In a control transformer's coil, the 120 V winding must stop short of both bobbin flanges, and a filling at each edge has to hold its turns there, so that the surface path to the supply winding's turns beneath stays at least 7 mm. The flanges are 44.7 mm apart; a 0.5 mm barrier, 78.8 x 50.1 mm outside with 8.3 mm corners, reaches from one to the other, the supply winding under it ends 3.5 mm from each, and the 120 V winding over it has 39 turns a layer, 0.937 mm across, and builds up to 92.9 x 62.5 mm. Its two ends, in 2 mm insulating sleeves, cross the upper filling at one short end of the coil, 42.6 mm from the coil's centre and at -15 and 5 mm across it; the coil is varnished and reaches 120 °C, and 80,000 fillings are needed a year.

The width of this filling sets the surface path between the two windings. Adhesive tape suits it: it is wound against the flange on the same machine as the wire, to the same height as the winding, and stays put while the turns are laid beside it.

The tape is 4 mm wide. Round the barrier's edge the path is then 4 + 0.5 + 3.5 = 8 mm, against 7 mm asked. There is no room for more: 39 turns take 39 x 0.937 = 36.5 mm, and two tapes bring that to 44.5 of the 44.7 mm between the flanges.

Two gaps, 3 mm wide, pass the 2 mm sleeves. They start 2.2 mm above the barrier, so unbroken tape lies under each sleeve. From there the path is only about 2.2 + 0.5 + 3.5 = 6.2 mm, so at these two places the insulation also relies on the sleeve and the varnish, which is to be tested. Both tapes have the same shape, though only the upper one passes wires.

The part in build123d (millimetres):

```python
"""Secondary margin."""

from build123d import *

CORE_W = 96
LEG = CORE_W / 6
BOBBIN_H = 47.5
FLANGE_T = 1.4
WINDING_H = BOBBIN_H - 2 * FLANGE_T
TUBE_L, TUBE_W, TUBE_R = 61.8, 35.1, 1.5
LEAD_SLOT = 3
LEAD_YS = (-15, -5, 5, 15)
SLOT_ROOT = 2.2
LEAD_OUTS = {"H1": ("Inner primary", 1, 0), "H3": ("Outer primary", 1, 1), "H2": ("Inner primary", 1, 2), "H4": ("Outer primary", 1, 3),
             "X1": ("Secondary", -1, 0), "X2": ("Secondary", -1, 2)}
LAYERS = {"Inner primary": 3.1, "Layer insulation": 0.1, "Outer primary": 3.1, "Barrier": 0.5, "Secondary": 5.65, "Outer wrap": 0.5}
SIDE_BOW, END_BULGE = 1.1, 1.25  # the layers bow in the core's windows, and more at the coil's ends, where the leads cross them
MARGINS = {"Inner primary": ("Inner margin", 3.5), "Outer primary": ("Outer margin", 3.5), "Secondary": ("Secondary margin", 4)}


def build_under(layer):
    """The coil's build beneath that layer."""
    return sum(list(LAYERS.values())[:list(LAYERS).index(layer)])


def coil_outline(build):
    """Length, width and corner radius of the coil at that build."""
    return TUBE_L + 2 * END_BULGE * build, TUBE_W + 2 * SIDE_BOW * build, TUBE_R + build


def slot_root(layer):
    """Where the flange's slot for that winding's end begins."""
    return coil_outline(build_under(layer))[0] / 2 + SLOT_ROOT


def coil_layer(layer, height=WINDING_H):
    with BuildPart() as ring:
        with BuildSketch():
            RectangleRounded(*coil_outline(build_under(layer) + LAYERS[layer]))
            RectangleRounded(*coil_outline(build_under(layer)), mode=Mode.SUBTRACT)
        extrude(amount=height / 2, both=True)
    return ring.part


layer = "Secondary"

width = MARGINS[layer][1]
ring = coil_layer(layer, width)
with BuildPart() as tape:
    add(ring)
    with Locations(*[(s * (slot_root(layer) + LEG / 2), LEAD_YS[i]) for wound, s, i in LEAD_OUTS.values() if wound == layer]):
        Box(LEG, LEAD_SLOT, width, mode=Mode.SUBTRACT)

result = tape.part
```
